The fixed part of a small outrunner motor holds the stator and the rotor's bearings on a quadcopter's arm. Heights are from the arm's top face.

- Four M3 x 8 screws come up through the 5 mm arm on a 16 mm circle.
- Two bearings, 4 x 9 x 4 mm: the lower spans 2 to 6 mm, the upper 10.5 to 14.5 mm. A soft ring preloads them toward each other, so their stops must be true to 0.03 mm.
- The stator has an 11 mm bore and is 7 mm high, from 7.6 mm up. Its wiring hangs down to 5.6 mm, between radii of 7.8 and 8.9 mm.
- The magnets run 0.25 mm outside the stator.
- Load: 16 N upward and 0.19 N m, at 28,500 rpm.
- Outdoor use, cooled by air from the propeller.
- 800 a year.

An air gap of 0.25 mm leaves little for runout, so the two bearing seats and the stator's seat must share one axis. I turn them in one chucking from 7075-T6 bar, then mill, drill and tap the foot, and anodise with both bearing seats plugged. A coat 0.01 mm thick grows half outward, so it would narrow a bare seat by 0.01 mm and nearly double its press of 0.012 mm.

The foot is 3.5 mm thick, enough for the 3 mm that the screws reach in, and stays below the wiring. Its four lobes reach 11 mm, which leaves 1.5 mm of metal outside each thread; between them it is cut away.

The tube is 10.95 mm outside, which leaves a thin glue line in the stator. A 12.6 mm step carries the stator at 7.6 mm. The bearing seats are bored to 8.988 mm for a light press. Between them a 7.8 mm bore leaves two shoulders: the lower takes the upward thrust, and both set the preload.

The part in OpenSCAD (millimetres):

```openscad
// Motor base.

$fn = 96;

BASE_T = 3.5;
BASE_APEX = 18.7;
BASE_LOBE_R = 3;
BASE_VALLEY = 6;
BASE_FILLET = 5;
BASE_PCD = 16;  // the 16 mm M3 motor pattern
BASE_THREAD = 3;
SEAT_D = 12.6;
TUBE_D = 11;
TUBE_TOP = 14.5;
BEARING_D = 9;
BEARING_W = 4;
SEAT_BORE = BEARING_D - 0.012;
BEARING_Z = [2, TUBE_TOP - BEARING_W];
SHOULDER_D = 7.8;
LEAD_IN = 0.3;
STATOR_Z = 7.6;
BOND = 0.05;  // glue line
eps = 0.01;

function polar(r, angle) = [r * cos(angle), r * sin(angle)];

module base_outline() {
    offset(r = BASE_LOBE_R) offset(delta = -BASE_LOBE_R)
        offset(r = -BASE_FILLET) offset(delta = BASE_FILLET)
            polygon([for (k = [0:3]) each [polar(BASE_APEX, 90 * k), polar(BASE_VALLEY, 90 * k + 45)]]);
}

TUBE_OD = TUBE_D - BOND;
BASE_BORE = [
    [SEAT_BORE / 2 + LEAD_IN + eps, -eps],
    [SEAT_BORE / 2, LEAD_IN],
    [SEAT_BORE / 2, BEARING_Z[0] + BEARING_W],
    [SHOULDER_D / 2, BEARING_Z[0] + BEARING_W],
    [SHOULDER_D / 2, BEARING_Z[1]],
    [SEAT_BORE / 2, BEARING_Z[1]],
    [SEAT_BORE / 2, TUBE_TOP - LEAD_IN],
    [SEAT_BORE / 2 + LEAD_IN + eps, TUBE_TOP + eps]
];

difference() {
    union() {
        linear_extrude(BASE_T) base_outline();
        rotate_extrude()
            polygon([
                [0, BASE_T - eps],
                [SEAT_D / 2, BASE_T - eps],
                [SEAT_D / 2, STATOR_Z],
                [TUBE_OD / 2, STATOR_Z],
                [TUBE_OD / 2, TUBE_TOP - LEAD_IN],
                [TUBE_OD / 2 - LEAD_IN, TUBE_TOP],
                [0, TUBE_TOP]
            ]);
    }
    rotate_extrude()
        polygon([[0, -eps], each BASE_BORE, [0, TUBE_TOP + eps]]);
    for (k = [0:3])
        rotate([0, 0, 90 * k])
            translate([BASE_PCD / 2, 0, -eps])
                cylinder(d = BASE_THREAD, h = BASE_T + 2 * eps);
}
```
